Below each motor of a spraying drone hangs a thin rod with the spray nozzles. This part fixes the rod to the motor pod.

- Pod: flat underside, taken as z = 0, with four M3 threads on a 26 mm circle round the rod's axis. The screws are 8 mm long and need 4 mm in the pod.
- Rod: carbon tube, 14 mm outside and 12 mm inside, with its top at z = -6.
- A hose enters the rod through a slot that begins at z = -36.5. Leave it open.
- The nozzles end at about z = -147. Crops and careless hands may push there with 50 N from any side.
- Farm chemicals, hosing, constant vibration.
- Number needed: 6,000 a year.

A side push on the nozzles bends the joint most at its root, so the mount is a flange with a long sleeve. It is injection moulded in glass-filled nylon, which resists the chemicals and weighs little at the end of an arm.

The flange is 33 mm across and 4 mm thick, which leaves the screws their 4 mm in the pod. The sleeve runs down to z = -35, just above the hose slot, and holds 29 mm of rod.

At the rod's top the push gives 50 N x 141 mm = 7 N·m. The sleeve is about 19.4 mm outside and 14.06 mm inside there, a section modulus of some 525 mm³, so the stress is about 13 MPa.

If the corner where the sleeve meets the flange were sharp, a crack could start there under pushes and vibration. So this corner has a radius of 0.4 mm, the most that clears screw heads 5.7 mm across. Here the push gives 50 N x 143 mm = 7.2 N·m on some 680 mm³, or 10.5 MPa, which so small a radius still raises about 2.6 times to 27 MPa; moist glass-filled nylon breaks at about 100 MPa.

The socket widens from 14.06 to 14.6 mm toward its mouth. This frees the core and leaves room for adhesive, while the tight top end centres the rod. At the mouth the rod has 0.3 mm of room all round, so it could lean by 0.65°, or 1.6 mm at the nozzles: a jig must hold it straight until the adhesive has set. A ledge stops the rod at the right depth.

The part in FreeCAD (millimetres):

```python
"""Rod mount."""

import math
import FreeCAD as App
import Part
from FreeCAD import Vector

BASE_PAD = -19
FLANGE_D, FLANGE_THICK, FLANGE_CIRCLE, ROD_SLEEVE_D, ROD_SLEEVE_END = 33, 4, 26, 19.5, -54
ROD_D = 14
ROD_BORE = 12
ROD_TOP = -25


def sin(degrees):
    return math.sin(math.radians(degrees))


def cos(degrees):
    return math.cos(math.radians(degrees))


def tan(degrees):
    return math.tan(math.radians(degrees))


def polar(d, count, start=0):
    """Places on a circle of diameter d."""
    return [(d / 2 * cos(start + k * 360 / count), d / 2 * sin(start + k * 360 / count)) for k in range(count)]


def outline(points):
    """A flat face through the points (radius, z); a point's third number is its corner radius."""
    places = [Vector(p[0], 0, p[1]) for p in points]
    edges, corners = [], []
    for i, p in enumerate(places):
        if len(points[i]) < 3:
            corners.append((p,))
            continue
        radius = points[i][2]
        a = (places[i - 1] - p).normalize()
        b = (places[(i + 1) % len(places)] - p).normalize()
        half = math.degrees(a.getAngle(b)) / 2
        middle = p + (a + b).normalize() * (radius / sin(half) - radius)
        corners.append((p + a * (radius / tan(half)), middle, p + b * (radius / tan(half))))
    for here, after in zip(corners, [*corners[1:], corners[0]]):
        if len(here) > 1:
            edges.append(Part.Arc(*here).toShape())
        edges.append(Part.LineSegment(here[-1], after[0]).toShape())
    return Part.Face(Part.Wire(edges))


def turned(profile):
    """Revolves the profile (radius, z) about z."""
    return outline(profile).revolve(Vector(0, 0, 0), Vector(0, 0, 1), 360)


def pegs(d, places, z0, z1):
    """Round bosses or holes of diameter d from z0 to z1."""
    return [Part.makeCylinder(d / 2, abs(z1 - z0), Vector(x, y, min(z0, z1))) for x, y in places]


FLANGE_SCREWS = polar(FLANGE_CIRCLE, 4, 45)


def make_rod_mount():
    """The flange under the motor, with the socket for the nozzle rod. The pod's underside, z = 0 in the brief, lies at z = -19 here."""
    under = BASE_PAD - FLANGE_THICK
    mount = turned([
        (0, BASE_PAD),
        (FLANGE_D / 2, BASE_PAD),
        (FLANGE_D / 2 - 0.1, under, 1),
        (ROD_SLEEVE_D / 2, under, 0.4),  # the radius at the sleeve's root is the most that clears the screw heads
        (ROD_SLEEVE_D / 2 - 0.5, ROD_SLEEVE_END),
        (ROD_D / 2 + 0.3, ROD_SLEEVE_END),
        (ROD_D / 2 + 0.03, ROD_TOP),
        (ROD_BORE / 2 - 1, ROD_TOP),
        (ROD_BORE / 2 - 1.05, under + 0.5),
        (0, under + 0.5),
    ])
    return mount.cut(pegs(3.3, FLANGE_SCREWS, BASE_PAD, under))


result = make_rod_mount()
Part.show(result)
```
